- Gives a plush unicorn its mane, in loose locks that move as it trots.
- It is caught in the seam down the middle of the back of the head, between two panels with 6 mm allowances.
- That seam follows an arc of about 47 mm radius. From the arc's centre, the mane starts just behind the top of the head and runs back and down through about 130°.
- It hangs free beyond the seam and should fall to one side by its own weight.
- Indoor use; children will tug single locks with up to 90 N.
- Sewing time is short: setting it in should take hardly longer than the bare seam.
- 100,000 a year.

Ten separate locks would mean ten pieces to place in one seam, so I cut the mane as one comb. Felt suits this: it doesn't fray and needs no hem. But locks this short don't droop by themselves. An upright strip topples only when it is longer than about twice its bending length; with some 30 mm for 1 mm felt that makes 60 mm, and the longest lock has 49 mm. So by weight alone even the longest misses the fall by 11 mm, and the stitches that strengthen the locks make them stiffer still. I therefore have the cut comb pressed over to one side with steam before it is sewn in, to the bends drawn, which start 5 mm outside the seam; the felt is polyester, which keeps such a bend. That lays the locks to one side, but not by their own weight, as the brief has it: the lead engineer must choose between this and locks of well over 60 mm. A steel-rule die cuts the whole outline from 1 mm sheet.

The band is curved like the seam, from 42 to 49 mm radius. Of its 7 mm width, 5 mm lies within the 6 mm allowance and 2 mm shows outside the seam, and it lies in the seam without puckering. The locks are 8 mm wide at a pitch of about 11 mm, which leaves gaps for them to swing separately.

Their lengths vary between about 35 and 50 mm, they lean up to 16° off the radius, and the tips are cut at a slant, so the row doesn't look like a fringe. A 90 N tug on one lock is 90 / (8 × 1) = 11 MPa. Common felt tears at a few MPa, so plain felt misses that target. A woven backing would help only some of the locks: they fan out through some 130°, and a thread that runs at 45° to an 8 mm lock leaves it after 8 mm. So two rows of lockstitch run along each lock, 4 mm apart, from 3 mm inside the seam to just short of the tip, in one run that turns at each tip and passes along the band. That sets four threads against the pull. Polyester filament thread of 90 tex breaks at about 54 N and keeps some 60% of that in the loops of a stitch, so the rows hold 4 × 54 × 0.6 = 130 N without the felt. An embroidery machine sews them into the sheet before the comb is cut, so setting it in takes no longer.

CAD program (build123d, mm):

```python
"""Mane, drawn with its locks bent over; it is cut flat, and then pressed to these bends with steam. The two rows of stitches along each lock are left out. The origin is the centre of the seam's arc, with x toward the face, y up and z to the unicorn's right, where the locks fall."""

import math
from functools import cache
from build123d import *

FAR = 200  # well beyond the band
FELT, TIP_SLANT = 1.0, 5
MANE_ROOT = 42
MANE_R = 49
MANE_WIDTH = 8
MANE_FIRST = 103
MANE_STEP = 13
MANE = [(0, 44, 8, 38), (1, 42, 10, 33), (8, 62, 10, 31), (11, 92, 10, 27), (8, 92, 12, 23), (6, 66, 10, 22), (6, 78, 8, 23), (6, 70, 8, 25), (6, 20, 14, 25), (16, 34, 15, 28)]  # sweep, bend, radius, end


def sin(degrees):
    return math.sin(math.radians(degrees))


def cos(degrees):
    return math.cos(math.radians(degrees))


def run(bends, end):
    """The middle line of a strip that starts along +x: its points, each with its heading, and for an arc its midpoint."""
    at, heading, stations = Vector(0, 0), 0, [(Vector(0, 0), 0, None)]
    for straight, angle, radius in [*bends, (end, 0, 0)]:
        at += Vector(cos(heading), sin(heading)) * straight
        stations.append((at, heading, None))
        if angle:
            arc = lambda a: at + Vector(sin(heading + a) - sin(heading), cos(heading) - cos(heading + a)) * math.copysign(radius, angle)
            middle, at, heading = (arc(angle / 2), heading + angle / 2), arc(angle), heading + angle
            stations.append((at, heading, middle))
    return stations


def strip(bends, end, width, thickness, slant=0):
    """A strip along +x, centred on y and z, that bends toward +z for positive angles."""
    stations = run(bends, end)
    edge = lambda p, heading, side: p + Vector(-sin(heading), cos(heading)) * side * thickness / 2
    with BuildPart() as piece:
        with BuildSketch(Plane.XZ):
            with BuildLine():
                for side in (1, -1):
                    for (a, ha, _), (b, hb, middle) in zip(stations, stations[1:]):
                        ThreePointArc(edge(a, ha, side), edge(*middle, side), edge(b, hb, side)) if middle else Line(edge(a, ha, side), edge(b, hb, side))
                for p, heading, _ in (stations[0], stations[-1]):
                    Line(edge(p, heading, 1), edge(p, heading, -1))
            make_face()
        extrude(amount=width / 2, both=True)
        if slant:
            tip, heading, _ = stations[-1]
            with BuildSketch(Pos(tip.X, 0, tip.Y) * Rot(0, -heading, 0)):
                Polygon((1, -width), (slant / 2, -width), (-1.5 * slant, width), (slant, width), (slant, -width), align=None)
            extrude(amount=thickness, both=True, mode=Mode.SUBTRACT)
    return piece.part


def mane_strips():
    """x, y, heading, bends and end of each strip, in the flat."""
    turns = [MANE_FIRST + k * MANE_STEP for k in range(len(MANE))]
    return [((MANE_R - 2) * cos(a), (MANE_R - 2) * sin(a), a + sweep, [(5, bend, radius)], end) for a, (sweep, bend, radius, end) in zip(turns, MANE)]


def mane_band():
    first, last = MANE_FIRST - MANE_STEP / 2, MANE_FIRST + (len(MANE) - 0.5) * MANE_STEP
    with BuildSketch() as band:
        Circle(MANE_R)
        Circle(MANE_ROOT, mode=Mode.SUBTRACT)
        Polygon((0, 0), *[(FAR * cos(a), FAR * sin(a)) for a in (first, (first + last) / 2, last)], align=None, mode=Mode.INTERSECT)
    return band.sketch


@cache
def make_mane():
    with BuildPart() as comb:
        extrude(mane_band(), amount=FELT / 2, both=True)
        for x, y, heading, bends, end in mane_strips():
            with Locations(Pos(x, y) * Rot(0, 0, heading)):
                add(strip(bends, end, MANE_WIDTH, FELT, TIP_SLANT))
    return comb.part


result = make_mane()
```
